A patrol robot's lower frame needs a cross member behind its battery, 820 mm long to reach both edges of the floor plate. Measured from its middle, two 40 mm square rails butt against its front face at 110 mm each side, 40 mm square posts stand on it at 300 mm, and pairs of 5 mm lugs for the rear axle's pivots are welded to its back at 205 mm. The battery tray lies on top, with M6 screws at 110 mm each side; the floor plate lies 40 mm lower, with M6 screws from below at 375 mm. Each pivot pulls with up to 1.7 kN along the robot. The beam sees road spray, and 40 are needed a year.

The two seats are 40 mm apart, so a 40 × 40 square tube meets both plates, rails and posts with flat faces and square saw cuts. I choose S235 with a 2 mm wall, since everything round it is welded on.

Taken as a cantilever from the rail, the pivot's pull bends the beam with 1.7 kN × 95 mm = 162 N m. The section modulus is 3.5 cm³, which gives 46 MPa against a yield of 235.

A 2 mm wall holds only two turns of an M6 thread, so the four screw points are 9 mm holes for rivet nuts: two in the top wall, two in the bottom. Each has a countersink 0.5 mm deep and 10 mm across, in which the nut's head lies flush, so tray and floor plate lie flat. All are drilled in a jig before welding.

The part in build123d (millimetres):

```python
"""Floor beam."""

from build123d import *

X, Y, Z = Vector(1, 0, 0), Vector(0, 1, 0), Vector(0, 0, 1)
RIVET_NUT, RIVET_HEAD = {6: (9, 14), 8: (11, 16)}, 0.5  # thread: body, length; the height of the small 90 degree head
COUNTERSINK = {body: body + 2 * RIVET_HEAD for body, _ in RIVET_NUT.values()}
TUBE_WALL, TUBE_WALLS = 2, {"top": [Z], "bottom": [-Z], "sides": [Y, -Y]}


def rod(start, way, diameter, length):
    return Solid.make_cylinder(diameter / 2, length, Plane(start, z_dir=way))


def box_tube(length, holes=(), size=40, wall=TUBE_WALL, radius=4):
    """Square tube along X. holes: (x, diameter, the walls that it passes: "top", "bottom" or "sides")."""
    with BuildPart() as tube:
        with BuildSketch(Plane.YZ):
            RectangleRounded(size, size, radius)
            RectangleRounded(size - 2 * wall, size - 2 * wall, radius - wall, mode=Mode.SUBTRACT)
        extrude(amount=length / 2, both=True)
        for x, diameter, walls in holes:
            for way in TUBE_WALLS[walls]:
                add(rod((x, 0, 0), way, diameter, size), mode=Mode.SUBTRACT)
                if diameter in COUNTERSINK:
                    add(Solid.make_cone(COUNTERSINK[diameter] / 2, diameter / 2, RIVET_HEAD, Plane(X * x + way * size / 2, z_dir=-way)), mode=Mode.SUBTRACT)
    return tube.part


RAIL_X = 110
SILL_X = 410
BELLY_SCREW_X = 375
NUT_6 = RIVET_NUT[6][0]
FLOOR_BEAM = (2 * SILL_X, [(k * x, NUT_6, wall) for x, wall in ((BELLY_SCREW_X, "bottom"), (RAIL_X, "top")) for k in (-1, 1)])

result = box_tube(*FLOOR_BEAM)
```
